The drive head of a laboratory evaporator tilts by 35° on a plate that joins it to its pivot and is clamped to the housing behind it. From the pivot's axis, with u along the glass toward the condenser and w square to it and up, the hollow pivot behind the plate is 62 mm across with a 35 mm bore and four M4 threads on a 48 mm circle, at 45° to u; the head in front has a flat back from u = -86 to -20 and w = -60 to 45, M4 threads at u = -32 and -72, w = 30 and -41, and a cable hole at (-28, 0). An M6 clamp bolt at (-52, -83) presses plate and housing together with 1,250 N against the flask's 8.0 N m, an earth lead needs an M4 screw inside the pivot's bore, and 4,000 plates are needed a year.

Everything here meets on two parallel faces, so a flat plate is enough: 8 mm 5052-H32, laser cut, then drilled, countersunk, tapped, tumbled and powder coated. The earth screw's thread and a seat 10 mm across round it on the back are masked from the powder, so that the earth lead's terminal lies on bare metal. The clamp bolt's hole is masked too, as 0.08 mm of powder on its wall would close it from 6.2 to 6.04 mm.

The back must slide on the housing and the front must seat the head, so no screw may stand proud. The four pivot screws are countersunk from the front and the four head screws from the back. The countersinks are 2.25 mm deep and leave 5.75 mm of plate under each head.

An arm reaches down to the clamp bolt, 98 mm from the pivot. With a friction of 0.15, the clamp holds 0.15 x 1,250 x 0.098 = 18 N m, over twice the flask's moment. The bolt's hole is 6.2 mm wide, so the head has little play round it.

A slot 8 mm wide leads the motor's cable from the pivot's bore to the hole in the head. The earth screw has its thread beside it, at (4, -6). Behind the head, the plate's end, top and lower left corner stay just inside the head's outline.

The model, in FreeCAD:

```python
"""Swivel plate. From the pivot's axis, x is u and y is w; z runs from the front face, on the head, to the back."""

import math

import FreeCAD as App
import Part
from FreeCAD import Vector

UP = Vector(0, 0, 1)
DOWN = Vector(0, 0, -1)
PLATE_T = 8
CLAMP_R, CLAMP_ANGLE = 98, 32
CLAMP = (-CLAMP_R * math.sin(math.radians(CLAMP_ANGLE)), -CLAMP_R * math.cos(math.radians(CLAMP_ANGLE)))
PLATE_PLAN = [(-84, 43, 3), (-84, -58, 3), (-62, -102, 5), (-32, -102, 5), (-10, -56, 10), (36, -22, 24), (36, 43, 36)]
TRUNNION_PCD = 48
TRUNNION_SCREWS = [(TRUNNION_PCD / 2 * math.cos(math.radians(a)), TRUNNION_PCD / 2 * math.sin(math.radians(a)))
                   for a in range(45, 360, 90)]
HEAD_SCREWS, HEAD_LEAD, HEAD_EARTH = [(u, w) for u in (-32, -72) for w in (30, -41)], -28, (4, -6)


def hole(at, along, d, depth, countersink=None):
    return dict(at=Vector(*at), along=along, d=d, depth=depth, countersink=countersink)


def drill(part, holes):
    """Takes drilled, countersunk and tapped holes out of the part that is being built."""
    for h in holes:
        r = h["d"] / 2
        tool = Part.makeCylinder(r, h["depth"], h["at"], h["along"])
        if h["countersink"]:
            mouth = h["countersink"] / 2
            tool = tool.fuse(Part.makeCone(mouth, r, mouth - r, h["at"], h["along"]))
        part = part.cut(tool)
    return part


PLATE_HOLES = [
    *[hole((*p, 0), UP, 4.5, PLATE_T + 1, countersink=9) for p in TRUNNION_SCREWS],
    *[hole((*p, PLATE_T), DOWN, 4.5, PLATE_T + 1, countersink=9) for p in HEAD_SCREWS],
    hole((*CLAMP, 0), UP, 6.2, PLATE_T + 1),
    hole((*HEAD_EARTH, PLATE_T), DOWN, 4, PLATE_T + 2),  # tapped M4
]


def rounded_polygon(plan):
    """Closed wire through the corners (x, y, radius)."""
    points = [Vector(u, w, 0) for u, w, r in plan]
    arcs = []
    for i, (u, w, r) in enumerate(plan):
        corner = points[i]
        back = (points[i - 1] - corner).normalize()
        ahead = (points[(i + 1) % len(points)] - corner).normalize()
        half = back.getAngle(ahead) / 2
        inward = (back + ahead).normalize()
        reach = r / math.tan(half)
        arcs.append((corner + back * reach, corner + inward * (r / math.sin(half) - r), corner + ahead * reach))
    edges = []
    for i, arc in enumerate(arcs):
        edges.append(Part.LineSegment(arcs[i - 1][2], arc[0]).toShape())
        edges.append(Part.Arc(*arc).toShape())
    return Part.Wire(edges)


def slot(x1, x2, r):
    """Closed wire of a slot along x, between the arc centres x1 and x2."""
    return Part.Wire([
        Part.LineSegment(Vector(x1, -r, 0), Vector(x2, -r, 0)).toShape(),
        Part.Arc(Vector(x2, -r, 0), Vector(x2 + r, 0, 0), Vector(x2, r, 0)).toShape(),
        Part.LineSegment(Vector(x2, r, 0), Vector(x1, r, 0)).toShape(),
        Part.Arc(Vector(x1, r, 0), Vector(x1 - r, 0, 0), Vector(x1, -r, 0)).toShape(),
    ])


def plate_blank():
    blank = Part.Face(rounded_polygon(PLATE_PLAN)).extrude(UP * PLATE_T)
    way = Part.Face(slot(HEAD_LEAD, HEAD_LEAD + 16, 4)).extrude(UP * PLATE_T)  # way for the motor's cable
    return blank.cut(way)


plate = drill(plate_blank(), PLATE_HOLES)

result = plate
Part.show(result)
```
